Two of these hang a 2.4 kg sheet-metal door, one at its foot and one near its top, so 800 are needed a year. Each turns on a fixed upright pin of 8 mm, the origin here. The door's inner face lies at x 11.5 and its metal ends at y −20, running on toward negative y; the part is welded to it. The same part must stop the door at 100° of opening, against a second 8 mm pin at x −17.6, y −13.2, and clear that pin while the door is shut. A 100 N pull on the open door's edge, 325 mm out, is the worst load. The lower one slides on the carriage floor.

Hinge and stop fit in one flat laser-cut piece, which saves a separate door stay. The plate is 5 mm S235. An 8.3 mm hole turns on the pin, and one straight edge runs down to y −52, which gives 32 mm of weld on the door.

On the far side of the hole a tail 12 mm wide reaches out to 28 mm. As the door opens, it comes round and meets the second pin at 100°. The 100 N pull makes 32.5 N m, which at 19.6 mm is 1,660 N, or 830 N for each lug. That bends the tail's root by 7.1 N m: 59 MPa. The side toward the stop pin is kept to x −11, leaving 2.6 mm when the door is shut. The plate's underside also gives the lower lug a flat to slide on.

CAD program (CadQuery, mm):

```python
"""Door lug."""

import cadquery as cq

CAR_REAR = 603
PLATE_T = 5
DOOR_T = 1.5
DOOR_PIVOT = (590, 235)


def make_door_lug():
    face = CAR_REAR - DOOR_T - DOOR_PIVOT[0]
    # the tail meets the stop pin when the door is open
    return (
        cq.Workplane("XY")
        .polyline([(face, -52), (face, 6), (6, 11), (6, 28), (-6, 28), (-6, 11), (-11, 6), (-11, -25), (2, -52)])
        .close()
        .extrude(PLATE_T)
        .edges("|Z and >Y")
        .fillet(3)
        .edges("|Z")
        .edges(cq.selectors.BoxSelector((-12, 5, -1), (12, 7, PLATE_T + 1)))
        .fillet(5)
        .edges("|Z")
        .edges(cq.selectors.NearestToPointSelector((-11, -25, PLATE_T / 2)))
        .fillet(10)
        .faces(">Z")
        .workplane(origin=(0, 0, 0))
        .hole(8.3)
    )


result = make_door_lug()
```
